Design one half of a two-piece rocking arm that presses a wall switch. The halves overlap at the hub, and users reset the angle between them. z counts forward from the end of the driving stem.

- Stem: end face at z = 0, 6.3 across.
- Other half: its hub, 6.7 across, lies in front of this one from z = 2.5 to 5. It swings from 45° up to 60° down.
- Drive: a spigot on the other half passes through this hub. It has 24 V teeth, 0.2 high, 5 over them at z = 2.5, and tapers by 1° a side toward the stem.
- Push point: 18.4 mm from the axis, on either edge.
- Load: 0.159 N m about the axis, with a push of up to 13.4 N.
- Room: within 22 mm of the axis and 6 mm of the stem's end.
- Indoor use, in plain view; 100,000 a year.

Torque arrives through a toothed spigot, so this half needs a matching bore and no clamping friction. It is moulded in ABS, which gives a clean visible surface and is strong enough here.

The hub is 2.5 mm thick to fit behind the other half. Its bore measures 5.03 mm over the teeth, 0.03 more than the spigot, with a lead-in at the front. The ring left round it is about 0.82 mm thick. If it carried the whole torque across its middle, each side would take 159 / 5.87 = 27 N, or 13 MPa.

Beyond the hub the arm is 5 mm thick, and a hollow shoulder follows the other hub with 0.15 mm clearance. The neck tapers to 2.6 mm, as the bending moment falls toward the tip. The end block is 3.6 x 6.8 mm with R0.7 corners, so it rolls on the switch without digging in.

A pocket 3.6 mm deep in the back leaves walls of about 1.4 mm and avoids sink marks on the front above it. The end block stays solid, 3.6 mm thick, and may sink a little; judge this on the first mouldings.

CAD program (CadQuery, mm):

```python
"""Inner arm."""

import math
import cadquery as cq

ARM_SPAN, ARM_T, HUB_D, NECK_H = 40.4, 5, 6.7, 2.6
BLOCK_W, BLOCK_H, BLOCK_R, NECK_R, ARM_EDGE_R = 3.6, 6.8, 0.7, 0.3, 0.2
SHOULDER_GAP, SHOULDER_TIP_ABOVE, SHOULDER_TIP_BELOW = 0.15, 1.7, 2.1
FINE_DRAFT = 0.5
SPLINE_TEETH, SPLINE_H, SPLINE_PLAY, SPLINE_LEAD = 24, 0.2, 0.03, 0.2  # serration as on a servo horn
SPLINE_D = 5
ARM_POCKET_X, ARM_POCKET_W, ARM_POCKET_H = (5.6, 12), (2.6, 1.1), 3.6  # coring in the arm's back
LAP_Z = ARM_T / 2
END_PLAY = 0.1


def polar(radius, degrees):
    angle = math.radians(degrees)
    return radius * math.cos(angle), radius * math.sin(angle)


def serration(diameter, z):
    """A ring of V teeth with short lands at height z; diameter is the size over them."""
    pitch, tip = 360 / SPLINE_TEETH, diameter / 2
    tooth = ((tip - SPLINE_H, -0.42), (tip, -0.08), (tip, 0.08), (tip - SPLINE_H, 0.42))
    points = [polar(radius, (k + share) * pitch) for k in range(SPLINE_TEETH) for radius, share in tooth]
    return cq.Workplane("XY", origin=(0, 0, z)).polyline(points).close()


def serration_mouth(diameter, z):
    """The lead-in of a serrated bore, down from height z."""
    return cq.Workplane(
        obj=cq.Solid.makeCone(
            diameter / 2 - SPLINE_H - END_PLAY / 2,
            diameter / 2 + END_PLAY / 2,
            SPLINE_LEAD,
            pnt=cq.Vector(0, 0, z - SPLINE_LEAD),
        )
    )


def arm_pocket():
    """The coring in an arm's back"""
    (near, far), (wide, narrow) = ARM_POCKET_X, ARM_POCKET_W
    outline = (
        cq.Sketch()
        .polygon([(near, -wide / 2), (far, -narrow / 2), (far, narrow / 2), (near, wide / 2), (near, -wide / 2)])
        .vertices()
        .fillet(2 * ARM_EDGE_R)
    )
    return cq.Workplane("XY").placeSketch(outline).extrude(ARM_POCKET_H, taper=FINE_DRAFT)


def lap_cut(low, high, up):
    """The room for the other half's hub between two heights; up is the way along y that lies on top."""
    return (
        cq.Workplane("XY", origin=(0, 0, low))
        .circle(HUB_D / 2 + SHOULDER_GAP)
        .extrude(high - low)
        .moveTo(SHOULDER_TIP_ABOVE - HUB_D / 2, up * HUB_D / 2)
        .rect(HUB_D, HUB_D)
        .extrude(high - low)
        .moveTo(SHOULDER_TIP_BELOW - HUB_D / 2, -up * HUB_D / 2)
        .rect(HUB_D, HUB_D)
        .extrude(high - low)
    )


def arm_blank(lap_low, lap_high, up):
    """One arm half along +x, cut back round the other half's hub between two heights."""
    hub_r, tip, side = HUB_D / 2, ARM_SPAN / 2, BLOCK_H / 2
    root = tip - BLOCK_W
    # The neck's flanks run tangent to the hub
    flank = math.atan2(NECK_H / 2, root) + math.acos(hub_r / math.hypot(root, NECK_H / 2))
    nx, ny = math.cos(flank), math.sin(flank)
    touch_x, touch_y = hub_r * nx, hub_r * ny
    # Centre of the fillet between neck and block, and its end on the neck
    round_x = root - NECK_R
    round_y = (hub_r + NECK_R - round_x * nx) / ny
    neck_x, neck_y = round_x - NECK_R * nx, round_y - NECK_R * ny
    return (
        cq.Workplane("XY")
        .moveTo(touch_x, -touch_y)
        .lineTo(neck_x, -neck_y)
        .tangentArcPoint((root, -round_y), relative=False)
        .lineTo(root, -side + BLOCK_R)
        .tangentArcPoint((root + BLOCK_R, -side), relative=False)
        .lineTo(tip - BLOCK_R, -side)
        .tangentArcPoint((tip, -side + BLOCK_R), relative=False)
        .lineTo(tip, side - BLOCK_R)
        .tangentArcPoint((tip - BLOCK_R, side), relative=False)
        .lineTo(root + BLOCK_R, side)
        .tangentArcPoint((root, side - BLOCK_R), relative=False)
        .lineTo(root, round_y)
        .tangentArcPoint((neck_x, neck_y), relative=False)
        .lineTo(touch_x, touch_y)
        .threePointArc((-hub_r, 0), (touch_x, -touch_y))
        .close()
        .extrude(ARM_T, taper=FINE_DRAFT)
        .faces(">Z")
        .edges()
        .fillet(ARM_EDGE_R)
        .cut(lap_cut(lap_low, lap_high, up))
        .cut(arm_pocket())
    )


arm = arm_blank(LAP_Z, ARM_T, 1)
# Serrated right through, for the other half's spigot
arm = arm.cut(serration(SPLINE_D + SPLINE_PLAY, 0).extrude(LAP_Z))
arm = arm.cut(serration_mouth(SPLINE_D, LAP_Z))

result = arm
```
